- Closes the front bearing stack on a precision spindle that runs at 6,000 rpm. One per head, 200 heads a year.
- Datum: the rear face of the last inner ring, z running back.
- Spindle thread M80 × 2, full from z 4 to 22.5.
- Inner ring: 80 bore, 94 outside. A standing seal, 94.5 inside, lies close beside it and must not be touched.
- The nut passes through a housing bore of 113 while on the spindle.
- Forward cutting pull of 2 kN adds to the clamping force.
- A nut out of square bends the spindle, and the taper may run out by 0.01 at most. The fitter must be able to true the nut on the spindle, then lock it without marking the thread.
- Tightened by hand with a spanner from the side.

Squareness comes first, so face and thread are cut in one chucking from C45, and the face is then ground on a threaded arbor.

A nose 94 across and 2 high bears on the inner ring alone and holds the body clear of the seal. The body is 105 across, 4 clear of the housing bore all round, and the nut is 22 wide, so it stays on the thread.

Three radial M6 holes, 120° apart and 12 from the face, take set screws on soft pins. Tightening one more than another trues the nut; together they lock it, and only the pins touch the thread. Four slots, 8 wide and 3.5 deep, take a hook spanner. Slots and holes are each evenly spaced, which keeps the nut in balance.

CAD program (CadQuery, mm):

```python
"""Front locknut."""

import cadquery as cq

FRONT_BORE = 80
FRONT_HUB = 94
FRONT_NUT_D = 105
NUT_W = 22
NUT_NOSE = 2
HOOK_W, HOOK_H, HOOK_SLOTS = 8, 3.5, 4  # for a hook spanner
SET_THREAD = 6
SET_Z = 12
SET_ANGLES = (45, 165, 285)


def turned(corners):
    """A solid about Z from its (diameter, z) corners."""
    return (
        cq.Workplane("XZ")
        .polyline([(d / 2, z) for d, z in corners])
        .close()
        .revolve(360, (0, 0), (0, 1))
    )


def nut_outside(hub, d):
    """A locknut's outside; its nose bears on the inner ring alone."""
    return [(hub, 0), (hub, NUT_NOSE), (d - 1, NUT_NOSE), (d, NUT_NOSE + 0.5), (d, NUT_W - 0.5), (d - 1, NUT_W)]


thread = FRONT_BORE
hub = FRONT_HUB
d = FRONT_NUT_D

nut = turned(nut_outside(hub, d) + [(thread, NUT_W), (thread, 0)])

hook_slots = (
    cq.Workplane("XY")
    .polarArray(d / 2, 0, 360, HOOK_SLOTS)
    .rect(2 * HOOK_H, HOOK_W)
    .extrude(NUT_W)
)
nut = nut.cut(hook_slots)

set_hole = cq.Workplane("YZ", origin=(0, 0, SET_Z)).circle(SET_THREAD / 2).extrude(d)
for angle in SET_ANGLES:
    nut = nut.cut(set_hole.rotate((0, 0, 0), (0, 0, 1), angle))

result = nut
```
